A guided air cylinder holds a fish tub's rim down on a robot's gripper. The jaw is the arm between the cylinder and the rim. Two per gripper, 800 a year.

Datum: the middle of the cylinder's moving slide, x toward the tub, z = 0 on the slide's top.
- Slide: 48 × 116, with four M8 threads at (±12, ±42).
- Under the jaw, centred at x = 72, hangs a plastic pad, 30 × 100 and 15 thick, with two M6 threads 70 apart.
- Also under it, centred at x = 113, hangs a steel hook bar, 12 thick and 80 wide, which reaches 35 down behind the rim.

The cylinder presses with 350 N over a stroke of 40. When the robot swings at full speed, the tub pulls on the hook with up to 1.8 kN along x. Salt water and fish are everywhere.

Slide, pad and hook all meet the same flat underside, so the jaw can be a flat plate with six holes. I laser-cut it from 316L, which welds to the hook, then drill and tumble it. It is pickled and passivated once the hook is on, as the weld's heat would spoil the skin. 304 wouldn't stand the salt water: it pits, soonest in the crevices under the pad and on the slide. 316L resists that far better, though the crevices still want rinsing with fresh water. I've asked the hook's designer for 316L too, and the weld's filler is to match.

It runs from x = -24, flush with the slide's rear, to 126, which leaves 7 ahead of the hook for the weld. The width of 110 covers the pad and the slide's screws.

The swinging tub sets the thickness. It pulls about 31 below the plate's middle, so 1.8 kN bends the jaw with 56 N m, and the clamping force adds about 21. At 12 thick, across the front pair of screw holes, that is 35 MPa.

Four holes of 9 take the slide's screws and two of 6.6 the pad's, so a worn pad can be changed from above. The corners have a radius of 8, for hands that clean round them.

CAD program (CadQuery, mm):

```python
"""Clamp jaw, of stainless steel 316L."""

import cadquery as cq

CLEAR = {3: 3.4, 4: 4.5, 5: 5.5, 6: 6.6, 8: 9, 10: 11, 12: 13.5, 16: 17.5, 20: 22, 24: 25}

CLAMP_T = 12
CLAMP_REACH = 126
CLAMP_W = 110
CLAMP_SCREWS = [(12, 42), (-12, 42), (-12, -42), (12, -42)]
PAD_SCREWS = [(72, -35), (72, 35)]

clamp_jaw_blank = (
    cq.Workplane("XY")
    .center(CLAMP_REACH / 2 - 12, 0)
    .rect(CLAMP_REACH + 24, CLAMP_W)
    .extrude(CLAMP_T)
    .edges("|Z")
    .fillet(8)
)

result = (
    clamp_jaw_blank
    .faces(">Z").workplane(origin=(0, 0, CLAMP_T))
    .pushPoints(CLAMP_SCREWS)
    .hole(CLEAR[8])
    .faces(">Z").workplane(origin=(0, 0, CLAMP_T))
    .pushPoints(PAD_SCREWS)
    .hole(CLEAR[6])
)
```
